- Joins one landing leg of a drone to the aircraft's lower plate and carries an antenna.
- Datum: the leg's centre line at the plate's underside; y along the plate, z down the leg, which leans outward 17° from upright.
- Leg tubes: two, 18 mm outside, at y ±54, ending at z 10; bonded.
- Plate: 2 mm thick, M4 x 10 screws from above at y ±13 and ±38.
- Between leg and plate lies a shell whose outer face is 4 mm under the plate. Its opening is 15 x 89 mm, and a gasket round it seals the shell to the plate.
- Antenna: swings on an M3 screw along y, 24 mm outboard at z 20, against a face at y -27.
- Hard landing: 160 N up on the skid, 103 mm outboard of the screws. Count on no help from other struts.
- Rain. 400 a year.

The landing makes 160 N x 103 mm = 16.5 N m about the screw row. The head is 14 mm wide, so it pries over 7 mm and puts about 590 N on each of four M4 screws, which they hold easily. Their threads are 9 mm deep and blind, so no water comes up through the part. But the joint between head and plate lies on the gasket's wet side, and water can creep along it to the plate's screw holes: put sealant under the four screw heads.

Only a 14 x 88 mm head goes through the shell, with 0.5 mm of play, and 0.8 to 1.4 mm on the inboard side, where the bar's lean undercuts it. Everything else steps down 5 mm and stays below the shell's face. The head is cut at 17°, so the plate stays flat and the leg takes the lean.

The tubes sit in 18 mm deep sockets with a 0.05 mm glue gap and 2 mm walls. Between them the bar is cut back to 15 mm high to save weight. A 5 mm lug holds the antenna's screw. It is milled from 6061, with the slanted head done on an angle plate.

The model, in build123d:

```python
"""Leg bridge."""

import math
from functools import cache
from build123d import *

ARM_Z = 273
PITCH = {2.5: 0.45, 3: 0.5, 4: 0.7}
EDGE = 0.4  # lead-in chamfers
BRIDGE_HEAD = (14, 88)
BRIDGE_HEAD_R = 3
PLATE_T = 2
FRAME_GAP = 30
SKID_Z = 14
SPLAY = 17
STRUT_D = 18
FIXED_Y = 54
RING_R = 11
FIXED_TOP, BRIDGE_BOTTOM, BRIDGE_BAR, BRIDGE_W, BRIDGE_SCREWS = 243, 225, 238, 14, (-38, -13, 13, 38)
ANTENNA_PIVOT = (24, 233)
ANTENNA_Y = -27
ANTENNA_LUG_T = 5
ANTENNA_LUG_L = 29.5
UP, DOWN = (0, 0, 1), (0, 0, -1)
ON_BASE = (Align.CENTER, Align.CENTER, Align.MIN)
HANGING = (Align.CENTER, Align.CENTER, Align.MAX)


def facing(point, way=UP):
    """A place at point whose z runs along way."""
    return Plane(point, z_dir=way).location


def flat(points, z, way=UP):
    return [facing((x, y, z), way) for x, y in points]


def drill(d, depth, *places):
    """Holes that go in against each place's z."""
    with Locations(*places):
        Cylinder(d / 2, depth, align=HANGING, mode=Mode.SUBTRACT)


def tap_blind(d, depth, *places):
    drill(d, depth, *places)
    drill(d - PITCH[d], depth + 3 * PITCH[d], *places)


def lead_in(d, *places):
    with Locations(*places):
        Cone(d / 2, d / 2 + EDGE, EDGE, align=HANGING, mode=Mode.SUBTRACT)


def punch(d, points):
    with Locations(*points):
        Circle(d / 2, mode=Mode.SUBTRACT)


def inner_corners(sketch):
    """The sharp corners of a sketch's outline that a cutter would leave round."""
    edges = list(sketch.face().outer_wire().order_edges())
    sense = sum((e @ (k / 4)).cross(e @ ((k + 1) / 4)).Z for e in edges for k in range(4))
    corners = [a @ 1 for a, b in zip(edges, edges[1:] + edges[:1]) if (a % 1).cross(b % 0).Z * math.copysign(1, sense) < -0.1]
    return [v for v in sketch.vertices() if any((Vector(v) - corner).length < 0.001 for corner in corners)]


def bridge_head(more=0):
    with BuildSketch() as head:
        RectangleRounded(*(v + 2 * more for v in BRIDGE_HEAD), BRIDGE_HEAD_R + more)
    return head.sketch


BRIDGE_TOP = (ARM_Z - FRAME_GAP / 2 - PLATE_T - SKID_Z) / math.cos(math.radians(SPLAY))
FIXED = [(0, -FIXED_Y), (0, FIXED_Y)]
BONDED_D = STRUT_D + 0.1
BRIDGE_FACE = Pos(0, 0, BRIDGE_TOP) * Rot(0, SPLAY, 0)  # the face that meets the lower plate
BRIDGE_TAP = 9
BRIDGE_STEP = 5  # all but its head lies under the shell
ANTENNA_LUG_Y = ANTENNA_Y + ANTENNA_LUG_T / 2


def bridge_plan():
    with BuildSketch() as plan:
        with Locations(*FIXED):
            Circle(RING_R)
        Rectangle(BRIDGE_W, 2 * FIXED_Y)
        with Locations((ANTENNA_LUG_L / 2, ANTENNA_LUG_Y)):
            RectangleRounded(ANTENNA_LUG_L, ANTENNA_LUG_T, 1)
        fillet(inner_corners(plan), 5.2)
    return plan.sketch


@cache
def make_leg_bridge():
    """The origin is on the leg's centre line, 253 mm down the leg from the brief's datum; z runs up the leg, +x outboard."""
    with BuildPart() as bridge:
        extrude(Pos(0, 0, BRIDGE_BOTTOM) * bridge_plan(), BRIDGE_TOP - BRIDGE_BOTTOM + RING_R, dir=UP)
        with BuildSketch(Plane.XY.offset(BRIDGE_BOTTOM)):
            Rectangle(4 * ANTENNA_LUG_L, 2 * FIXED_Y)
            punch(2 * RING_R, FIXED)
            with Locations((ANTENNA_PIVOT[0], ANTENNA_LUG_Y)):
                RectangleRounded(2 * (ANTENNA_LUG_L - ANTENNA_PIVOT[0]), ANTENNA_LUG_T, 1, mode=Mode.SUBTRACT)
        extrude(amount=BRIDGE_BAR - BRIDGE_BOTTOM, mode=Mode.SUBTRACT)
        with Locations(BRIDGE_FACE):
            Box(4 * ANTENNA_LUG_L, 4 * FIXED_Y, ANTENNA_LUG_L, align=ON_BASE, mode=Mode.SUBTRACT)
        extrude(BRIDGE_FACE * (bridge_head(FIXED_Y) - bridge_head()), -BRIDGE_STEP, mode=Mode.SUBTRACT)
        drill(BONDED_D, FIXED_TOP - BRIDGE_BOTTOM, *flat(FIXED, BRIDGE_BOTTOM, DOWN))
        lead_in(BONDED_D, *flat(FIXED, BRIDGE_BOTTOM, DOWN))
        tap_blind(4, BRIDGE_TAP, *[BRIDGE_FACE * Pos(0, y, 0) for y in BRIDGE_SCREWS])
        drill(3, ANTENNA_LUG_T, facing((ANTENNA_PIVOT[0], ANTENNA_Y, ANTENNA_PIVOT[1]), (0, -1, 0)))
    return bridge.part


result = make_leg_bridge()
```
